- Spindle for one rotor of a toy quadcopter: it keeps gear and propeller on axis and passes the lift to the frame.
- Datum: top face of the upper bush, z up.
- Two oil-filled bronze bushes, bore 2 mm, at z −2 to 0 and −8 to −6. The shaft goes in from above.
- Below the lower bush: a 0.2 mm washer, then an E-clip DIN 6799 size 1.5, 0.4 mm thick.
- Gear: nylon, bore 2 mm, underside at z 0.8, hub 5.4 mm high. It must not slip or drop.
- Propeller: bore 1.96 mm, held by an M1.2 x 3 screw whose head seats on the shaft at z 15.3. The gear turns it directly, so no drive torque passes through the shaft.
- Lift 0.26 N, 12,000 rpm, knocks on the blades.
- 400,000 a year.

At 400,000 a year I head the blank from stainless 304 wire, which forms the collar without cutting a thick bar away. Turning the groove, tapping and grinding follow.

The ground diameter is 1.97 mm, 0.03 mm under the bush bore. The collar is 3.4 mm across and 0.6 mm thick. Its top locates the gear. Its underside sits 0.2 mm above the upper bush, and that distance with the clip groove sets the end play. Lift pulls the clip against the washer.

Above the collar a 4.2 mm knurl, 2.08 mm over its crests, bites into the gear's bore. It is larger than the bushes, but it never has to pass through them because the shaft enters from above.

The top is tapped M1.2 for 3.6 mm, so a 3 mm screw seats before it runs out of thread. About 0.39 mm of wall remains round the thread. Both ends are bevelled for assembly.

The model, in FreeCAD:

```python
"""Rotor shaft. The top face of the upper bush, the brief's datum, lies at z = 26.3 here; z is up in both."""

import FreeCAD as App
import Part
from FreeCAD import Vector

TOWER_Z = (18.3, 26.3)
WASHER, CLIP, GROOVE_W = (2.1, 3.3, 0.2), (1.5, 4, 0.4), 0.45  # bore, outside, thickness; the clip and its groove are DIN 6799 1.5
WASHER_Z = TOWER_Z[0] - WASHER[2]
CLIP_Z = WASHER_Z - CLIP[2]
END_PLAY = 0.2  # between collar and upper bush; the shaft's groove sets it
SHAFT_D, SHAFT_COLLAR, SHAFT_Z = 1.97, (3.4, 0.6), (CLIP_Z - 0.8, 41.6)
KNURL_D, KNURL_L = 2.08, 4.2  # over the crests, which alone bite into the gear; it passes through no bush
SHAFT_THREAD, SHAFT_DRILL = 3.6, (0.95, 4.4)
GEAR_Z = TOWER_Z[1] + END_PLAY + SHAFT_COLLAR[1]
PROP_SCREW = 1.2


def turned(profile):
    """A solid of revolution about z from its outer profile (radius, z)."""
    points = [(0, profile[0][1]), *profile, (0, profile[-1][1]), (0, profile[0][1])]
    face = Part.Face(Part.makePolygon([Vector(r, 0, z) for r, z in points]))
    return face.revolve(Vector(0, 0, 0), Vector(0, 0, 1), 360)


def shaft_profile(more=0):
    """Journal, collar, knurl and the propeller's seat; more is the stock for grinding."""
    (low, top), r, collar, under = SHAFT_Z, SHAFT_D / 2 + more, SHAFT_COLLAR[0] / 2, GEAR_Z - SHAFT_COLLAR[1]
    return [(r - 0.2, low), (r, low + 0.3), (r, under), (collar, under), (collar, GEAR_Z), (KNURL_D / 2, GEAR_Z), (KNURL_D / 2, GEAR_Z + KNURL_L),
            (r, GEAR_Z + KNURL_L + 0.3), (r, top - 0.3), (r - 0.08, top)]


shaft = turned(shaft_profile())

groove = Part.makeCylinder(SHAFT_D, GROOVE_W, Vector(0, 0, CLIP_Z))
groove = groove.cut(Part.makeCylinder(CLIP[0] / 2, GROOVE_W, Vector(0, 0, CLIP_Z)))
shaft = shaft.cut(groove)

shaft = shaft.cut(Part.makeCylinder(PROP_SCREW / 2, SHAFT_THREAD, Vector(0, 0, SHAFT_Z[1] - SHAFT_THREAD)))
shaft = shaft.cut(Part.makeCylinder(SHAFT_DRILL[0] / 2, SHAFT_DRILL[1], Vector(0, 0, SHAFT_Z[1] - SHAFT_DRILL[1])))

result = shaft
Part.show(result)
```
